Please design the last gear of a small drive, together with the axle that it turns. Each floor robot has three of these drives, two for wheels and one for a brush, so the yearly need is 180,000.

The driving pinion is nylon, with module 0.8, 12 teeth, 20 degrees and a profile shift of +0.3. The centres are 17.6 mm apart. The pinion offers 4.6 mm of face.

Measure from the gear's face on the wheel side:
- A bronze bush of 8 mm bore lies 7.3 to 15.3 mm away, toward the wheel.
- Before the bush, a housing wall with an 8.6 mm hole starts 5.3 mm away; it keeps the axle from sliding out. In the wheel drives, the pinion's own larger gear also turns there, 0.6 to 4.6 mm away, with its tips 5.2 mm from the axle's centre line.
- The wheel's hub has a square socket from 15.6 to 20.3 mm, 5.58 mm wide at its mouth and 5.48 mm at its floor. The hub must be held on, yet come off for service.
- On the other side, the housing has a bearing hole of 6.8 mm, starting 4.15 mm from the datum and 2.85 mm deep.

Peak torque is 0.4 N m at up to 150 rpm. One wheel may carry the whole robot, 32 N, at 16.8 mm from the datum.

The centre distance fixes 32 teeth, shifted by -0.3 to suit the pinion. I mould gear and axle in one piece of acetal. It slides well in bronze and against nylon, and there is no joint to work loose under 0.4 N m.

The axle has a bearing on each side of the gear. In the bush it runs on an undrafted land, 7.94 mm across and 2.8 mm long; the rest tapers so that it leaves the mould. A 6.65 mm stub runs in the housing. With 32 N acting 7.8 mm beyond the middle of the land, bending there is 32 x 7.8 / 46 = 5.4 MPa.

The end is a 5.5 mm square, which tapers to 5.4 mm to suit the socket. As a solid section it sees 400 / (0.208 x 5.5^3) = 12 MPa of shear; the screw hole adds a little. That hole takes a 2.9 mm thread-forming screw, which holds the hub.

A 4.2 mm bore from the stub's end keeps the journal's wall near 2 mm, and a ring-shaped recess leaves a 2 mm web in the gear. Both prevent sink marks that would spoil roundness.

The part in FreeCAD (millimetres):

```python
"""Output gear. The last wheel, in one with its hollow axle: a journal and a square on one side, a stub on the other."""

import math
import FreeCAD as App
import Part
from FreeCAD import Vector

WALL = 2.0
DRAFT = 0.6
BIG = dict(d=2.9, length=9.5, head=5.5, high=2.4, pilot=2.3, clear=3.2, boss=6.0)  # thread-forming screws
STAGES = [(0.5, 12, 27), (0.5, 12, 36), (0.6, 12, 40), (0.8, 12, 32)]
SHIFT, BACKLASH = 0.3, 0.14
GEAR_W = 4.0
AXLE_D, AXLE_SHOULDER, AXLE_JOURNAL, AXLE_SQUARE, AXLE_FLATS, BUSH = 8.0, 5.1, 15.5, 20.3, 5.5, (8.0, 12.0, 8.0)
AXLE_PLAY = 0.06
AXLE_LAND = 2.8
STUB_SEAT = 6.8
STUB_PLAY = 0.15
STUB_L = 2.7


def lean(height, draft=DRAFT):
    return abs(height) * math.tan(math.radians(draft))


def polar(r, angle):
    return Vector(r * math.cos(math.radians(angle)), r * math.sin(math.radians(angle)), 0)


def cylinder(d, z0, z1):
    return Part.makeCylinder(d / 2, z1 - z0, Vector(0, 0, z0))


def cone(r0, z0, r1, z1):
    """A cone on the axis, of radius r0 at z0 and r1 at z1, with z0 the lower."""
    return Part.makeCone(r0, r1, z1 - z0, Vector(0, 0, z0))


def rounded_square(size, r, z):
    c = size / 2 - r
    centres = [(c, c), (-c, c), (-c, -c), (c, -c)]
    arcs = [Part.makeCircle(r, Vector(x, y, z), Vector(0, 0, 1), 90 * k, 90 * k + 90) for k, (x, y) in enumerate(centres)]
    edges = []
    for k, arc in enumerate(arcs):
        after = arcs[(k + 1) % 4]
        edges += [arc, Part.makeLine(arc.Vertexes[-1].Point, after.Vertexes[0].Point)]
    return Part.Wire(edges)


def toothed(module, teeth, shift):
    """An involute spur gear of 20 degrees, with a tooth on +x."""
    pitch = module * teeth / 2
    base, tip, root = pitch * math.cos(math.radians(20)), pitch + module * (1 + shift), pitch - module * (1.25 - shift)
    thick = module * (math.pi / 2 + 2 * shift * math.tan(math.radians(20)) - BACKLASH / 2)

    def involute(r):
        a = math.acos(min(base / r, 1))
        return math.tan(a) - a

    def half(r):
        return math.degrees(thick / (2 * pitch) + involute(pitch) - involute(r))

    low, edges = max(base, root), []
    for k in range(teeth):
        at, after = 360 * k / teeth, 360 * (k + 1) / teeth
        rise, fall = ([polar(r, at + s * half(r)) for r in (low, (low + tip) / 2, tip)] for s in (-1, 1))
        edges += [Part.Arc(*rise).toShape(), Part.makeLine(rise[2], fall[2]), Part.Arc(*fall[::-1]).toShape()]
        floor = [fall[0], polar(root, at + half(low) * 1.08), polar(root, after - half(low) * 1.08), polar(low, after - half(low))]
        floor = floor if low > root + 0.05 else floor[::3]
        edges += [Part.makeLine(p, q) for p, q in zip(floor, floor[1:])]
    return Part.Face(Part.Wire(edges))


def wheel_teeth(module, teeth):
    """A driven wheel, turned so that a gap looks at the pinion on its -x side."""
    face = toothed(module, teeth, -SHIFT)
    face.rotate(Vector(0, 0, 0), Vector(0, 0, 1), 180 / teeth * (1 - teeth % 2))
    return face


wheel = wheel_teeth(STAGES[3][0], STAGES[3][2]).extrude(Vector(0, 0, GEAR_W))
wheel = wheel.cut(cylinder(19.4, 0, GEAR_W - WALL).cut(cylinder(10.4, 0, GEAR_W - WALL)))

shoulder = cone(9.6 / 2 - lean(AXLE_SHOULDER), -AXLE_SHOULDER, 9.6 / 2, 0)

r, start = (AXLE_D - AXLE_PLAY) / 2, BUSH[2] - AXLE_JOURNAL - 0.1
end = start - AXLE_LAND  # it runs in the bush on a land without draft
journal = [
    cone(r, start, r + lean(start + AXLE_SHOULDER), -AXLE_SHOULDER),
    cylinder(2 * r, end, start),
    cone(r - lean(end + AXLE_JOURNAL), -AXLE_JOURNAL, r, end),
]

stub = cylinder(STUB_SEAT - STUB_PLAY, GEAR_W, GEAR_W + STUB_L)

inset = lean(AXLE_SQUARE - AXLE_JOURNAL)
square = Part.makeLoft([
    rounded_square(AXLE_FLATS, 0.6, -AXLE_JOURNAL),
    rounded_square(AXLE_FLATS - 2 * inset, 0.6 - inset, -AXLE_SQUARE),
], True, True)

gear = wheel.multiFuse([shoulder, *journal, stub, square]).removeSplitter()

top, floor = GEAR_W + STUB_L, -11
gear = gear.cut(cone(4.2 / 2 - lean(top - floor), floor, 4.2 / 2, top))

# Deep hole: drafted as a lead-in from the mouth, and true to size over its last stretch.
d, step = BIG["pilot"] - 0.1, floor - 2.6
gear = gear.cut(cone(d / 2 + lean(step + AXLE_SQUARE, 0.8), -AXLE_SQUARE, d / 2, step))
gear = gear.cut(cylinder(d, step, floor))

result = gear.removeSplitter()
Part.show(result)
```
